Each wrist joint of a white robot arm ends in a plastic cap. A coloured rim round it marks the joints and spreads the pressure of the cap's screws.

What it meets, from the cap's flange as z = 0:
- Cap: flange Ø80, with a raised crown Ø67.2 that stands 2 high.
- Three M2 countersunk screws on Ø74.4, at 60°, 180° and 300°. They pass through the flange into the metal barrel.
- Barrel outside: Ø80. Nothing may stand out beyond it or above the crown, where sleeves and cables would catch.

The rim gets knocked and wiped with workshop cleaners, and should be cheap to replace. The colour must not scratch off. 4,500 a year.

At 4,500 a year a simple two-part mould pays, and colour right through the plastic cannot chip as paint would. The plastic is an impact-modified PBT, which stands both knocks and cleaners. PC-ABS takes knocks well too, but solvents and strong degreasers crack it where it is in tension, and the countersunk heads keep it so. PBT shrinks by 1.5 to 2 %, PC-ABS by about 0.5 %, so the mould is cut for PBT: from one cut for PC-ABS the ring would come out about 1 mm too small across its 80 mm, and its bore would close on the crown. The model gives the finished sizes, and the mould maker adds the shrinkage.

The ring is 2 mm thick, flush with the crown, and Ø80 outside, flush with the barrel. Its bore is 68, which leaves 0.4 mm round the crown, so the two mouldings never fight over position; the screws locate the ring.

A countersink for M2 is about 1 mm deep, so another 1 mm stays under each head to clamp the cap. The head's rim comes within about 0.2 mm of the broken outer edge, which is the weakest place, so the screws are only nipped up.

Both walls lean 0.05 mm over the height to leave the mould, and the upper outer edge is broken 0.3 mm.

The model, in build123d:

```python
"""Small cap ring, impact-modified PBT. Sizes are those after shrinkage."""

from dataclasses import dataclass
from math import cos, dist, radians, sin, tan
from build123d import *

WRIST_OFFSET = 102
PITCH = {2: 0.4, 2.5: 0.45, 3: 0.5, 4: 0.7, 5: 0.8, 6: 1, 10: 1, 12: 1}
CLEAR = {2: 2.4, 2.5: 2.9, 3: 3.4, 4: 4.5, 5: 5.5, 6: 6.6}
SINK, DRILL_POINT = 2.24, 140
CLOSE = 0.02
WALL = 5
PILOT = 2
SPIGOT_WALL = 6
BAND_T = 1
FLANGE_TOP = 5
LEDGE_T = 5
SEAL_SECTION = 3.5
TUBE_TOP = 17.5
INNER_BEARING = (12, 18, 4)
FRONT_BEARING = (20, 27, 4)
SHAFT_NOSE_GAP = 0.2  # the rotor shaft seats on its collar, and its nose stands off the 6701's outer ring
WINDING = 3
PLATE_T = 4
RING_LIP = 0.8
POST_H = 20
SPACER_H = 3
BOARD_T = 1.6
CAP_FLANGE = 1.5
RIM_T, RIM_W, RIM_SCREW_INSET = 2, 6, 2.8


@dataclass(frozen=True)
class Module:
    """One joint size. Z runs from the output seam to the cap, X along the branch."""

    name: str
    d: float
    length: float
    branch_z: float
    branch_x: float
    rim_screws: int
    port_screws: int
    ratio: int
    gear_bolts: int
    rollers: float  # pitch circle of the crossed rollers
    race_t: float
    hub_d: float  # flexspline's hub
    hub_bore: float
    hub_t: float
    hub_foot: float
    clamp_t: float  # clamp ring, where the screws' heads are wider than the hub
    bolt: float  # flexspline screws
    hub_bolts: int
    hub_circle: float
    hub_bolt_l: float
    cup_d: float
    cup_l: float
    teeth_w: float
    cam_d: float  # bore of the wave generator's flexible bearing
    cam_recess: float
    cam_bolt: float
    cam_circle: float
    deck: float  # the circular spline's face for the motor
    gear_bolt_l: float
    iron: float  # underside of the stator's stack
    stator_d: float
    rotor_d: float
    stack: float
    motor_bolt_l: float
    brake_d: float

    bore = property(lambda s: s.d - 2 * WALL)
    branch_d = property(lambda s: s.d - 1)
    band_seat = property(lambda s: s.d - 2 * BAND_T)
    spigot = property(lambda s: s.bore - CLOSE)
    spigot_bore = property(lambda s: s.bore - 2 * SPIGOT_WALL)
    hub_top = property(lambda s: s.hub_foot + s.hub_t)
    hub_seat = property(lambda s: s.hub_top + s.clamp_t)
    flange_floor = property(lambda s: s.hub_seat - s.hub_bolt_l)
    land = property(lambda s: s.bore - 2)
    seal_d = property(lambda s: s.land + 2 * SEAL_SECTION)
    ledge = property(lambda s: FLANGE_TOP + 1)
    ledge_top = property(lambda s: s.ledge + LEDGE_T)
    race_top = property(lambda s: s.ledge_top + s.race_t)
    gear_circle = property(lambda s: s.bore - 8)
    register = property(lambda s: s.bore - 20)
    cam_top = property(lambda s: s.hub_foot + s.cup_l)
    teeth = property(lambda s: s.cam_top - s.teeth_w)
    cam_face = property(lambda s: s.cam_top - s.cam_recess)
    collar = property(lambda s: s.cam_circle + 2 * s.cam_bolt)
    nose = property(lambda s: s.cam_face - PILOT + SHAFT_NOSE_GAP)
    inner_bearing = property(lambda s: s.cam_face - PILOT - INNER_BEARING[2])
    boss_top = property(lambda s: s.iron - 1)
    front_bearing = property(lambda s: s.boss_top - FRONT_BEARING[2])
    floor = property(lambda s: s.iron - WINDING - 0.5)
    rear_bearing = property(lambda s: s.iron + s.stack + 2)
    plate = property(lambda s: s.rear_bearing + 3)
    plate_seat = property(lambda s: s.stator_d + 1)
    plate_top = property(lambda s: s.plate + PLATE_T)
    bush = property(lambda s: s.plate_top + TUBE_TOP + RING_LIP)
    board = property(lambda s: s.plate_top + POST_H)
    heat_plate = property(lambda s: s.board + BOARD_T + SPACER_H)
    rim = property(lambda s: s.length - RIM_T - CAP_FLANGE)
    port = property(lambda s: Pos(s.branch_x, 0, s.branch_z) * Rot(0, 90, 0))


SMALL = Module("Small", d=80, length=97, branch_z=52, branch_x=WRIST_OFFSET - 52, rim_screws=3, port_screws=8, ratio=100, gear_bolts=8, rollers=52, race_t=8,
               hub_d=27.2, hub_bore=15, hub_t=2, hub_foot=14, clamp_t=0, bolt=3, hub_bolts=10, hub_circle=21, hub_bolt_l=16,
               cup_d=43, cup_l=12.5, teeth_w=5, cam_d=30.3, cam_recess=0, cam_bolt=2, cam_circle=24,
               deck=25.5, gear_bolt_l=16, iron=38, stator_d=50, rotor_d=29, stack=8, motor_bolt_l=35, brake_d=40)
FLIP = Rot(180, 0, 0)


def polar(r, angle):
    return (r * cos(radians(angle)), r * sin(radians(angle)))


def circle_of(d, count, start=0):
    return [polar(d / 2, start + 360 * k / count) for k in range(count)]


def corners(profile):
    """(radius, z) of a section given as (diameter, z) or (diameter, z, chamfer)."""
    points, out = [(p[0] / 2, p[1]) for p in profile], []
    for k, here in enumerate(points):
        if len(profile[k]) == 2:
            out.append(here)
            continue
        for other in (points[k - 1], points[(k + 1) % len(points)]):
            out.append(tuple(a + (b - a) * profile[k][2] / dist(here, other) for a, b in zip(here, other)))
    return out


def round_body(profile):
    with BuildPart() as body:
        with BuildSketch(Plane.XZ):
            Polygon(*corners(profile), align=None)
        revolve(axis=Axis.Z)
    return body.part


def turned(profile, mode=Mode.ADD, at=Pos()):
    add(at * round_body(profile), mode=mode)


@dataclass
class Holes:
    """Like holes at (x, y), entered at z; way is -1 downward, 1 upward."""

    at: list
    z: float
    way: int
    d: float
    depth: float
    through: bool = True
    tap: bool = False
    ream: bool = False
    head: tuple = ()  # counterbore: diameter, depth
    sink: float = 0  # countersink diameter

    core = property(lambda h: h.d - PITCH[h.d] if h.tap else round(h.d - 0.2, 1) if h.ream else h.d)
    drilled = property(lambda h: h.depth if h.through else h.depth + (3 * PITCH[h.d] if h.tap else 0.8 if h.ream else 0))

    def section(self):
        mouth = [(self.head[0], 0), self.head, (self.d, self.head[1])] if self.head else [(self.d, 0)]
        if self.sink:
            mouth = [(self.sink, 0), (self.d, (self.sink - self.d) / 2)]
        end = [(self.core, self.depth), (self.core, self.drilled)] if self.drilled > self.depth else []
        point = 0 if self.through else self.core / 2 / tan(radians(DRILL_POINT / 2))
        return [(d, self.z + self.way * deep) for d, deep in [(0, 0), *mouth, (self.d, self.depth), *end, (0, self.drilled + point)]]

    def seats(self, frame=Pos()):
        """Where the screws' heads bear."""
        z = self.z + self.way * (self.head[1] if self.head else 0)
        return [frame * Pos(x, y, z) * (FLIP if self.way > 0 else Pos()) for x, y in self.at]


def drill(*patterns, frames=(Pos(),)):
    for holes in patterns:
        bit = round_body(holes.section())
        with Locations(*[frame * Pos(x, y) for frame in frames for x, y in holes.at]):
            add(bit, mode=Mode.SUBTRACT)


def rim_bolts(s):
    return circle_of(s.d - 2 * RIM_SCREW_INSET, s.rim_screws, 180 / s.rim_screws)


def rim_holes(s):
    return Holes(rim_bolts(s), RIM_T, -1, CLEAR[2], RIM_T, sink=SINK * 2)


def point(frame, x=0, y=0, z=0):
    return [round(v, 3) for v in (frame * Pos(x, y, z)).position]


s = SMALL

with BuildPart() as rim:
    turned([(s.d - 2 * RIM_W, 0), (s.d, 0), (s.d - 0.1, RIM_T, 0.3), (s.d - 2 * RIM_W + 0.1, RIM_T)])
    drill(rim_holes(s))

result = rim.part
```
